Two wire guards enclose a fan, and a band must close the open joint between their rims. Radii are from the fan's axis, depths from the centre plane of the front guard's last ring.

- Front ring: 2.5 mm wire at radius 240, depth 0. Rear ring: 2.5 mm wire at radius 241, depth 20.8.
- Four 10 mm posts run front to rear inside the band, their outer sides at radius 239. They stand 23° either side of the bottom and 45° either side of the top.
- The lower two posts have M4 cross threads at depth 12.8. The screws come from outside, through a plastic scale and this band.
- The scale's feet seat at radius 246, out to 27° either side of the bottom.
- A control rod sweeps 16° either side of the bottom and must pass freely.
- The band is the unit's visible bright edge. Everything nearby is powder coated.
- Yearly need: 1,000.

One section all the way round suits an extrusion, so this is a 6063-T6 aluminium profile rolled to a hoop. It is 30 mm wide. A rib 17.3 mm wide sits between the two ring wires and locates the band sideways, while thin lips lap over both wires and hide them.

The rib's inner face is at radius 239.3 and the lips' at 242.5. That leaves 0.25 mm to the posts and to the rear ring for the coats of powder. The outside is at 246, where the scale seats.

Sideways the rib has 0.5 mm of play on each side. The gap between the wires is 20.8 - 2.5 = 18.3 mm. Four coats of up to 0.1 mm would make a rib of that width up to 0.4 mm too wide, and the guards couldn't close on the band. At 17.3 mm the rib takes the coats and leaves 0.6 mm for scatter in the welded guards.

The profile is 6.7 mm thick at most, so rolling stretches its skin by about 3.4 / 243 = 1.4%, which this alloy can take. The hoop stops 18.5° either side of the bottom, clear of the rod and still under the scale's feet. The two 5.5 mm holes give the M4 screws 1.5 mm of play for scatter in the rolled hoop. The finish is silver powder coat.

CAD program (FreeCAD, mm):

```python
"""Rim band. An extruded hoop, open at the bottom where the scale bridges it.

z = 0 is the band's mid-width, 10.4 mm behind the front guard's last ring; z points to the front, and -Y is down.
RIM_Y, REAR_Y, BAND_Y and SCALE_SCREW_Y are depths from the front guard's face, 69.2 mm ahead of that ring.
"""

import FreeCAD as App
import Part
from FreeCAD import Vector
from math import cos, radians, sin

HOLE = {4: 4.5, 5: 5.5, 6: 6.6, 8: 9}  # clearance holes, ISO 273
WIRE = 2.5
RING_PITCH = 8
SET_DOWN = 0.28  # how far crossing wires sink together in a resistance weld
FIRST_RING_R, CAGE_R, CAGE_CORNER, FACE_RINGS, SIDE_RINGS = 84, 240, 40, 23, 4
REAR_R = 241
REAR_Y = 90
BAND_R, BAND_W, BAND_GAP = 246, 30, 18.5
SCALE_SCREW_Y = 82
SCALE_SCREW = 23
GUARD_POST_D = 10


def polar(r, angle):
    return r * cos(radians(angle)), r * sin(radians(angle))


def ring_place(k):
    """Radius and depth of the front guard's ring k: across the face, round the corner, along the side."""
    flat, corner = CAGE_R - CAGE_CORNER, radians(90) * CAGE_CORNER
    past = FIRST_RING_R + k * RING_PITCH - flat
    turn = min(max(past, 0), corner) / CAGE_CORNER
    return flat + min(past, 0) + CAGE_CORNER * sin(turn), CAGE_CORNER * (1 - cos(turn)) + max(past - corner, 0)


RIM_Y = ring_place(FACE_RINGS + SIDE_RINGS - 1)[1]
BAND_Y = (RIM_Y + REAR_Y) / 2
GUARD_POST_R = CAGE_R - (WIRE + GUARD_POST_D) / 2 + SET_DOWN
BAND_PLAY = 0.25  # takes the powder coat on the band and on the guards
RIB_PLAY = 0.5  # between the rib and each ring wire: takes the coats and the welded guards' scatter
BAND_BORE_R, BAND_LAP_R = GUARD_POST_R + GUARD_POST_D / 2 + BAND_PLAY, REAR_R + WIRE / 2 + BAND_PLAY
BAND_SECTION = [Vector(r, 0, s * y) for s in (1, -1) for r, y in [
    (BAND_R, 7), (BAND_R - 0.6, 11.5), (BAND_R - 2.2, BAND_W / 2), (BAND_LAP_R, BAND_W / 2), (BAND_LAP_R, REAR_Y - BAND_Y - WIRE / 2 - RIB_PLAY),
    (BAND_BORE_R, REAR_Y - BAND_Y - WIRE / 2 - RIB_PLAY)][::s]]

section = Part.Face(Part.makePolygon(BAND_SECTION + BAND_SECTION[:1]))
part = section.revolve(Vector(0, 0, 0), Vector(0, 0, 1), 360 - 2 * BAND_GAP)
part = part.rotated(Vector(0, 0, 0), Vector(0, 0, 1), BAND_GAP - 90)
for s in (-1, 1):
    mouth = Vector(*polar(BAND_R + 1, s * SCALE_SCREW - 90), BAND_Y - SCALE_SCREW_Y)
    inward = Vector(*polar(-1, s * SCALE_SCREW - 90), 0)
    part = part.cut(Part.makeCylinder(HOLE[5] / 2, 10, mouth, inward))

result = part
Part.show(result)
```
